This is the visible front half of the wall round an instrument's hexagonal base, 87 mm high. Measure from the vertical axis and the lower edge.

- Outside faces: front, front left and front right, all 203 mm out. The side corners are cut flat at 225 mm, where the rear half meets this one at mid-flat.
- Floor plate 4 mm thick at the bottom, cover plate 3 mm at the top, both inside the wall, edges 201.2 mm out, and 223.2 mm at the cut corners. Each has M3 screws 191 mm out: at mid front, and ±70 mm from the middle of each side face. At every screw a 20.4 mm wide tongue reaches out to 203 mm.
- Front face, 92 mm left of middle: an M16 push button 19 mm up, and 3 mm lamps 47, 61 and 75 mm up.
- An earth lead needs an M4 stud, unseen from outside.
- Fitted from above after the floor is equipped.
- Dry indoor air; 200 a year.

Folded 1.5 mm 5052-H32 gives the three faces and both half-corners in one piece with four corner bends, and blue anodising finishes it. Tooling for a moulding would not pay at this volume.

The plates need something to screw to. Five tabs at each edge are folded inward, 18 mm wide, and set back by the plate's thickness: 4 mm below, 3 mm above. Each has a 4.2 mm hole for an M3 press nut, 12 mm from the outside face.

A 1.5 mm slit on each side frees the tab for bending. Tab and slits leave a 21 mm notch, which takes the plate's 20.4 mm tongue with 0.3 mm on each side.

One lower tab on the front-left face is 34 mm long instead of 18 mm and carries the earth stud's 4 mm hole. The stud is thus inside, and the visible face stays plain. Anodising insulates, so a 10 mm circle round this hole is masked on the tab's upper face, and the earth connection bears on bare metal. The button gets 16.3 mm and each lamp 3.4 mm.

The model, in build123d:

```python
"""Base wall front. Its origin is on the axis, at the lower edge; on a face, u runs to the right and a outward.

The heights given for the openings count from the ground, FOOT_H below the lower edge, and base_hole takes that off; BASE_H counts from the lower edge. The lists hold the tabs and openings of both halves; only those on the front half's panels are made here.
"""

import math
from build123d import *

FACES = range(6)
TAN30 = math.tan(math.radians(30))
CLEAR = {2.5: 2.9, 3: 3.4, 4: 4.5, 5: 5.5, 6: 6.3, 8: 8.3, 16: 16.3}  # clearance holes by thread; from M6 on, for panel fittings
CLINCH = {3: (4.2, 6.3, 1.5), 4: (5.4, 7.9, 2)}  # press nuts: hole, body, height
WALL_T = 1.5
RELIEF = 1.5
SEAM = 0.8  # between the two halves of the base's wall
FOOT_H = 15
BASE_A, BASE_END, BASE_H = 203, 225, 87  # to the faces, to the cut corners, height
FLOOR_T, TOP_T = 4, 3
BASE_TAB_W, BASE_TAB_L, BASE_TAB_SCREW = 18, 18, 12
BASE_TABS = [(60 * k, u, BASE_TAB_W) for k in FACES for u in ((0,) if k in (0, 3) else (-70, 70))]  # face angle, u, width
EARTH_TAB = (300, -70, 34, 27)  # one lower tab is longer, for the front wall's earth stud: face angle, u, length, stud
PANEL_X = -92  # the column of button and lights
BUTTON_Z = 34
LIGHT_Z, LIGHT_PITCH, LIGHT_HOLE = 76, 14, 3.4
LIGHTS = [LIGHT_PITCH, 0, -LIGHT_PITCH]  # power, warning, ready
INLET_AT, INLET_CUT, INLET_SCREW = (80, 58), (27.5, 47.5), 20  # IEC 60320 C14 with switch and fuse
DSUB_AT, DSUB_CUT, DSUB_SCREW = [(32, 44), (32, 74)], (19, 11), 12.5  # DE-9: RS485, chromatograph
NEEDLE_AT, WALL_STUDS = (-8, 58), {"inlet": (100, 26), "rear wall": (54, 26)}  # earth studs by their leads
CARRIER_AT, COLUMN_AT, EXHAUST_AT, NITROGEN_AT = (-45, 80), (-75, 80), (-45, 38), (-75, 38)
REGULATOR_AT = (-100, 60)
FAN_AT = (40, 62)
FAN_P = 32
HATCH_AT = (10, 59)
HATCH_CUT = (180, 58)
HATCH_PITCH = (192, 46)
SLOT_W = 3
SLOT_PITCH = 6
RETURN_A = 101
RETURN_RELIEF = 0.75
PORT_HOLE = (7.2, 9.3)
UP = (Align.CENTER, Align.CENTER, Align.MIN)


def at(face, u, a, z=0):
    return Vector(u, -a, z).rotate(Axis.Z, 60 * face)


def face_plane(angle, a):
    """The outside of a wall: x is u, y is up."""
    return Plane(at(angle / 60, 0, a), at(angle / 60, 1, 0), at(angle / 60, 0, 1))


def grid(place, size):
    return [(place * Pos(x, y)).position for x in (-size[0] / 2, size[0] / 2) for y in (-size[1] / 2, size[1] / 2)]


def tab_screws(tabs, a):
    return [at(angle / 60, u, a) for angle, u, _ in tabs]


BASE_SIDE = BASE_A * TAN30
CORNER_CUT = 2 * (2 * BASE_SIDE - BASE_END)
END_HALF = CORNER_CUT / 2 / TAN30
FRONT_PANELS = [(-90, BASE_END, SEAM / 2, END_HALF), (-60, BASE_A, CORNER_CUT - BASE_SIDE, BASE_SIDE), (0, BASE_A, -BASE_SIDE, BASE_SIDE),
                (60, BASE_A, -BASE_SIDE, BASE_SIDE - CORNER_CUT), (90, BASE_END, -END_HALF, -SEAM / 2)]


def on_panel(panel, angle, u):
    return (panel[0] - angle) % 360 == 0 and panel[2] < u < panel[3]


def on_wall(panels, items):
    """Those of the items (face angle, u, ...) that lie on these panels."""
    return [item for item in items if any(on_panel(panel, *item[:2]) for panel in panels)]


def base_hole(face, place, w, h=None, du=0, dz=0):
    return 60 * face, place[0] + du, place[1] + dz - FOOT_H, w, h or w


BASE_OPENINGS = [
    base_hole(0, (PANEL_X, BUTTON_Z), CLEAR[16]),
    *[base_hole(0, (PANEL_X, LIGHT_Z), LIGHT_HOLE, dz=dz) for dz in LIGHTS],
    base_hole(3, INLET_AT, *INLET_CUT),
    *[base_hole(3, place, 4) for place in WALL_STUDS.values()],
    *[base_hole(3, INLET_AT, CLEAR[3], du=du) for du in (-INLET_SCREW, INLET_SCREW)],
    *[base_hole(3, place, *DSUB_CUT) for place in DSUB_AT],
    *[base_hole(3, place, 3.1, du=du) for place in DSUB_AT for du in (-DSUB_SCREW, DSUB_SCREW)],
    *[base_hole(3, place, CLEAR[8]) for place in (NEEDLE_AT, CARRIER_AT, COLUMN_AT, EXHAUST_AT, NITROGEN_AT)],
    base_hole(3, REGULATOR_AT, CLEAR[16]),
    *[base_hole(4, FAN_AT, CLEAR[3], du=p.X, dz=p.Y) for p in grid(Pos(), (FAN_P, FAN_P))],
    *[base_hole(4, FAN_AT, SLOT_W, h, du=(k - 2.5) * SLOT_PITCH) for k, h in enumerate((20, 32, 36, 36, 32, 20))],
    base_hole(2, HATCH_AT, *HATCH_CUT),
    *[base_hole(2, HATCH_AT, CLINCH[3][0], du=p.X, dz=p.Y) for p in grid(Pos(), HATCH_PITCH)],
]
BASE_WALL = dict(height=BASE_H, plates=(FLOOR_T, TOP_T), tabs=BASE_TABS, reach=BASE_TAB_L, screw=BASE_TAB_SCREW, openings=BASE_OPENINGS)


def opening(w, h):
    """A round hole, one with two flats, an upright slot or a window."""
    with BuildSketch() as sketch:
        if w == h:
            Circle(w / 2)
        elif (w, h) == PORT_HOLE:
            Circle(h / 2)
            Rectangle(w, 2 * h, mode=Mode.INTERSECT)
        elif w == SLOT_W:
            SlotOverall(h, w, rotation=90)
        else:
            RectangleRounded(w, h, 2)
    return sketch.sketch


def notch(width, depth, slit):
    """What is cut from an edge along x, into +y, to free a tab whose bend ends at depth."""
    with BuildSketch() as sketch:
        Rectangle(width + 2 * slit, 2 * depth)
        with GridLocations(width + slit, 0, 2, 1), Locations((0, depth)):
            Circle(slit / 2)
    return sketch.sketch


def folded(t, along_x, along_y):
    """The section of a square bend with an inside radius of t; its outer corner is the origin."""
    with BuildSketch() as sketch:
        Polygon((0, 0), (along_x, 0), (along_x, t), (t, t), (t, along_y), (0, along_y), align=None)
        for corner, radius in (((0, 0), 2 * t), ((t, t), t)):
            fillet(sketch.vertices().sort_by_distance(corner)[0], radius)
    return sketch.sketch


def wall(panels, height, plates, tabs, reach, openings, screw=None, earth_tab=None, returned=None):
    """screw: how far in the tabs take a press nut. returned: not used for this part."""
    turns = [math.tan(math.radians(b[0] - a[0]) / 2) for a, b in zip(panels, panels[1:])]
    first = panels[0]
    outer, inner = ([at(first[0] / 60, first[2], first[1] - t)] + [at(angle / 60, u1 - t * turn, a - t) for (angle, a, _, u1), turn in zip(panels, turns + [0])] for t in (0, WALL_T))
    a = panels[len(panels) // 2][1]
    tabs = on_wall(panels, tabs)
    with BuildPart() as part:
        with BuildSketch() as plan:
            Polygon(*outer, *reversed(inner), align=None)
            for outside, inside, turn in zip(outer[1:], inner[1:], turns):
                for corner, radius in zip((outside, inside) if turn > 0 else (inside, outside), (2 * WALL_T, WALL_T)):
                    fillet(plan.vertices().sort_by_distance(corner)[0], radius)
        extrude(amount=height)
        for panel in (panel for panel in panels if on_wall([panel], tabs + openings)):
            with BuildSketch(face_plane(*panel[:2])):
                for _, u, width in on_wall([panel], tabs):
                    with Locations((u, 0)):
                        add(notch(width, plates[0] + 2 * WALL_T, RELIEF))
                    with Locations((u, height)):
                        add(notch(width, plates[1] + 2 * WALL_T, RELIEF), rotation=180)
                for _, u, z, w, h in on_wall([panel], openings):
                    with Locations((u, z)):
                        add(opening(w, h))
            extrude(amount=-WALL_T, mode=Mode.SUBTRACT)
        if returned:
            with BuildSketch(face_plane(0, a)):
                for z, plate in zip((0, height), plates):
                    with Locations((0, z)):
                        RectangleRounded(2 * returned, 2 * plate, RETURN_RELIEF)
            extrude(amount=RETURN_A - WALL_T - a, mode=Mode.SUBTRACT)
        for angle, u, width in tabs:
            for z, way in ((plates[0], 1), (height - plates[1], -1)):
                with BuildSketch(Plane(at(angle / 60, u, a, z), at(angle / 60, 0, -1), at(angle / 60, way, 0))):
                    add(folded(WALL_T, reach, 3 * WALL_T))
                extrude(amount=width / 2, both=True)
        for angle, u, length, stud in [earth_tab] if earth_tab else []:
            with BuildSketch(Plane(at(angle / 60, u, a, plates[0]), at(angle / 60, 0, -1), (0, 0, 1))):
                Polygon(*[(x, y * BASE_TAB_W / 2) for x, y in ((screw, -1), (length, -1), (length, 1), (screw, 1))], align=None)
                with Locations((stud, 0)):
                    Circle(4 / 2, mode=Mode.SUBTRACT)
            extrude(amount=WALL_T)
        if screw:
            with Locations(*tab_screws(tabs, a - screw)):
                Cylinder(CLINCH[3][0] / 2, height, align=UP, mode=Mode.SUBTRACT)
    return part.part


result = wall(FRONT_PANELS, **BASE_WALL, earth_tab=EARTH_TAB)
```
